Someone working in a power shelf's DC box must not reach mains pins through the openings for two copper bars. An insulating barrier is needed between them. Heights are from the board's connector line, and sideways positions from the shelf's centre, to the right.

The pins of the 230 V circuit, earth included, show on the board's back from 89 to 105 mm and from 177 to 193 mm, within 4 mm of the line. The bars, 20 mm high and 3 mm thick, lie on the board at heights of plus and minus 21 mm. Coming from the left, they turn away from the board at 126 mm; an 8 mm nut stands on each at 105 mm. The openings are in a wall 12.5 mm behind the board, from 102 to 172 mm. A terminal block ends at 60 mm, and 4.2 mm posts stand at plus and minus 35 mm. Each of 2,000 shelves a year takes one.

A flat film on the backs of the bars is enough: they hold its left end 3 mm off the board, and the rest stands free over the pins. It is 0.5 mm polycarbonate of a flame-retardant grade, fixed with adhesive.

It runs from 62 to 205 mm, so it passes both groups of pins by at least 12 mm and stays 2 mm off the terminal block. Its height of 62 mm matches the outer edges of the two bars and clears the posts.

Two notches, 26 mm long, let the bars turn to the rear and leave room for the first nut on each. The bars themselves fill those places. Between the notches a web 21 mm high stays over the pins at 105 mm, and it is wide enough not to tear in handling. To the left of the notches, 38 mm of each bar remains for the adhesive. A steel-rule die cuts the outline in one stroke.

The part in CadQuery (millimetres):

```python
"""Liner. Insulating film on the busbars' backs, between the mains pins of the first two bays and the DC box.

x runs to the rear from the shelf's front, y to the left from its centre, so places to the right are negative,
and z up from its underside: the board's connector line lies at z = 63."""

import cadquery as cq

T_BAR = 3
T_FLAP = 0.5
T_BOARD = 2
BOARD_X = 280
BOARD_Z = 63
BOARD_BACK = BOARD_X + T_BOARD
BARS_Z, BAR_W, BAR_BOLTS = (BOARD_Z - 21, BOARD_Z + 21), 20, (-105, -39, 27, 93)
BAR_STEP = -126
LINER_Y = (-205, -62)

notches = (
    cq.Workplane("YZ", origin=(BOARD_BACK + T_BAR, 0, 0))
    .pushPoints([(BAR_STEP - 0.5, z) for z in BARS_Z])
    .box(BAR_BOLTS[0] + 5 - BAR_STEP, BAR_W + 1, T_FLAP, centered=(False, True, False))
)

liner = (
    cq.Workplane("YZ", origin=(BOARD_BACK + T_BAR, 0, 0))
    .center(sum(LINER_Y) / 2, BOARD_Z)
    .rect(LINER_Y[1] - LINER_Y[0], BARS_Z[1] - BARS_Z[0] + BAR_W)
    .extrude(T_FLAP)
    .edges("|X")
    .fillet(2)
    .cut(notches)
)

result = liner
```
